- Holds an injection needle under a plastic liquid block, and is the upper stop of a sliding needle guide.
- Datum: needle axis (x 0, y 0), the block's underside (z 0).
- Block: flat side face at x -5, from z 0 to 14.5. A 4 mm plug lies flush in it at y 0, z 7.8 and must not be pressed on.
- Needle union: M6 x 0.5 thread with a 7.9 mm head, entered from above.
- Supply tube, 1.6 mm: comes down at x -13.5, y -2.5 and has to swing in to the union's top.
- Tube clip: hooks over the holder's top outer edge, and is held by an M2.5 screw into the holder at y 2, z 11.
- The guide strikes from below at z -25.5 with up to 30 N.
- Room: x -12.5 to 7.5, y -14 to 15. Behind y -7 the block overhangs from z 15.5 up.
- The needle's position must return after removal.
- For 600 tools a year.

The needle hangs beside and below the face that carries it, so the holder is an L: a 6.5 mm wall against the block and a foot 12 mm deep under it. The foot's depth gives the union a long thread, and its underside at z -25.5 is the stop.

An 8 mm window through the wall lets the tube swing in to the union. Beside the window 17 mm of wall remains. If the guide strikes the foot's far edge, 30 N × 13.25 mm bends it with less than 10 MPa, even at the screws' counterbores.

Two dowels fix the position, and two M2.5 screws hold it. The same blow levers on the block's lower edge and puts 30 × 10 / 3.5 = 86 N on the pair. A relief 0.5 mm deep keeps the wall off the plug.

It is milled from 6061: first the profile from one end, then the window and thread. A 7 mm radius stiffens the inner corner, and is spot-faced for the union's head.

CAD program (CadQuery, mm):

```python
"""Needle holder."""

import cadquery as cq

PRESS = 0.03  # the reamed holes are so much over the dowels, which slide in them

SPINE_R = 2.5
DOWEL_D = 2
DOWEL_L = 6
BODY_LEFT = -5
JUNCTION_Z = 7.8
PLUG_D = 4
HOLDER_FOOT, HOLDER_FLOOR, HOLDER_TOP, HOLDER_HALF, HOLDER_LEFT = -25.5, -13.5, 15, 5, -11.5
HOLDER_BACK, HOLDER_FRONT, HOLDER_KNEE, HOLDER_R, HOLDER_EDGE = -13, 12, -15.5, 7, 0.6
SLIT_Z, SLIT_W, SLIT_END, SLIT_DEPTH = -17.5, 1.587, 3, 2.5
HOLDER_WINDOW_W, HOLDER_WINDOW_TOP = 8, 4.5
HOLDER_SCREW_Y, HOLDER_SCREW_Z, DOWEL_Z, HOLDER_GRIP = 8, 3.5, 11.5, 3
PLUG_RELIEF = 0.5  # room over the plug, so that the holder seats on the block alone
UNION_THREAD = 6
CLIP_SCREW = (2, 11)
HOLDER_T = BODY_LEFT - HOLDER_LEFT


def holder_blank():
    """Seen from the back: x across, z up."""
    corners = [
        (-HOLDER_HALF, HOLDER_FOOT, 1), (HOLDER_HALF, HOLDER_FOOT, 1),
        (HOLDER_HALF, HOLDER_FLOOR, 0), (BODY_LEFT, HOLDER_FLOOR, HOLDER_R),
        (BODY_LEFT, HOLDER_TOP, 0), (HOLDER_LEFT, HOLDER_TOP, 0),
        (HOLDER_LEFT, HOLDER_KNEE + HOLDER_T, 0), (-HOLDER_HALF, HOLDER_KNEE, 3.5),
    ]
    blank = (
        cq.Workplane("XZ", origin=(0, HOLDER_BACK, 0))
        .polyline([(x, z) for x, z, r in corners]).close()
        .extrude(HOLDER_BACK - HOLDER_FRONT)
    )
    middle = (HOLDER_BACK + HOLDER_FRONT) / 2
    for x, z, r in corners:
        if r:
            blank = blank.edges(cq.selectors.NearestToPointSelector((x, middle, z))).fillet(r)
    return blank.faces("<Y or >Y").edges().chamfer(HOLDER_EDGE)


def holder_window():
    """Seen from the right (+x): y across, z up."""
    return (
        cq.Workplane("YZ", origin=(HOLDER_LEFT, 0, (HOLDER_FLOOR + HOLDER_WINDOW_TOP) / 2))
        .rect(HOLDER_WINDOW_W, HOLDER_WINDOW_TOP - HOLDER_FLOOR)
        .extrude(-HOLDER_LEFT + HOLDER_HALF / 2)
        .edges("|X").fillet(SPINE_R)
    )


def bore(y, z, *profile):
    """A round tool that goes left from the seat on the block, through points (depth, radius)."""
    return (
        cq.Workplane("XY", origin=(BODY_LEFT, y, z))
        .polyline([(0, 0)] + [(-depth, r) for depth, r in profile]).close()
        .revolve(360, (0, 0), (1, 0))
    )


def dowel_hole(y):
    size, length = DOWEL_D + PRESS, DOWEL_L / 2 + 0.5  # blind, so that the dowels are captive
    d, depth = round(size - 0.2, 1), length + 0.6
    return bore(y, DOWEL_Z, (0, size / 2), (length, size / 2), (length, d / 2), (depth, d / 2), (depth + 0.3 * d, 0))


holder = holder_blank().cut(holder_window())

for y in (HOLDER_BACK, HOLDER_FRONT):
    slit = (
        cq.Workplane("XZ", origin=(0, y, SLIT_Z))
        .slot2D(2 * SLIT_END + SLIT_W, SLIT_W)
        .extrude(SLIT_DEPTH, both=True)
    )
    holder = holder.cut(slit)

# the union's thread, with a spot face in the rounded floor
holder = (
    holder.copyWorkplane(cq.Workplane("XY", origin=(0, 0, HOLDER_FLOOR + HOLDER_R)))
    .cboreHole(UNION_THREAD, 8.3, HOLDER_R)
)

# screw holes from the left: z across, y up
left = cq.Workplane("ZY", origin=(HOLDER_LEFT, 0, 0))
holder = (
    holder.copyWorkplane(left)
    .pushPoints([(HOLDER_SCREW_Z, s * HOLDER_SCREW_Y) for s in (-1, 1)])
    .cboreHole(2.7, 5, HOLDER_T - HOLDER_GRIP)
    .copyWorkplane(left)
    .pushPoints([(CLIP_SCREW[1], CLIP_SCREW[0])])
    .hole(2.5)
)

for s in (-1, 1):
    holder = holder.cut(dowel_hole(s * HOLDER_SCREW_Y))
holder = holder.cut(
    bore(0, JUNCTION_Z, (0, PLUG_D / 2), (PLUG_RELIEF, PLUG_D / 2), (PLUG_RELIEF + 0.3 * PLUG_D, 0))
)

result = holder
```
